Each stabiliser leg of a glass lifter ends in two M20 levelling screws, threaded all along. Design the foot that goes on the lower end of such a screw and turns with it.

With an 800 kg pane swung 282 mm off centre, the machine wants to overturn with 2.2 kN m. The feet stand 1.09 m out, so a leg takes 2 kN, and on rough ground one foot may get all of it. The foot rests on concrete or boards, and is dragged about in wet grit.

The two screws of a leg stand 65 mm apart, and both feet must turn freely past each other. When stowed, the sole should be 50 mm off the floor, and the nut under the leg begins 88 mm off the floor. It must not work loose, but must come off for service. Yearly need: 800.

Since the foot turns with its screw, it can be a simple round piece: turned from C45, tapped M20 right through, and zinc plated against the wet.

The disc is 52 mm across, which leaves nearly 13 mm between the two feet of a leg. Its flat sole measures 48 mm outside and 20 inside, about 1,495 mm². Under 2 kN that is 1.3 MPa, which concrete bears easily. The rim is bevelled by 2 mm, so that it rides over grit.

Above the disc, a cone leads to a hub of 34 mm. The whole foot is 20 mm high, so the thread engages over nearly one screw diameter, and 18 mm stays free under the nut when stowed. An M5 cross hole at 15.5 mm height takes a set screw that locks the foot on the thread. The hub's wall is 7 mm there, enough to sink a 6 mm screw.

CAD program (CadQuery, mm):

```python
"""Jack foot."""

import cadquery as cq

JACK_DISC = 16
JACK_HUB = 34
JACK_DISC_D = 52  # the two feet of a leg pass 12 clear of each other, whatever the welding leaves
FOOT_SCREW_Z = 15.5


def turned_piece(*profile):
    """A round piece about z, from its half section (diameter, z)."""
    return (
        cq.Workplane("XZ")
        .polyline([(diameter / 2, z) for diameter, z in profile])
        .close()
        .revolve(360, (0, 0, 0), (0, 1, 0))
    )


def jack_disc(screw_z, *profile):
    """A disc that screws onto the jack's rod and is locked there by a set screw in its hub."""
    screw_hole = cq.Workplane("YZ").center(0, screw_z).circle(2.5).extrude(JACK_HUB)
    return turned_piece(*profile).cut(screw_hole)


result = jack_disc(
    FOOT_SCREW_Z,
    (20, 0),
    (JACK_DISC_D - 4, 0),
    (JACK_DISC_D, 2),
    (JACK_DISC_D, 7),
    (JACK_HUB, 11),
    (JACK_HUB, JACK_DISC + 4),
    (20, JACK_DISC + 4),
)
```
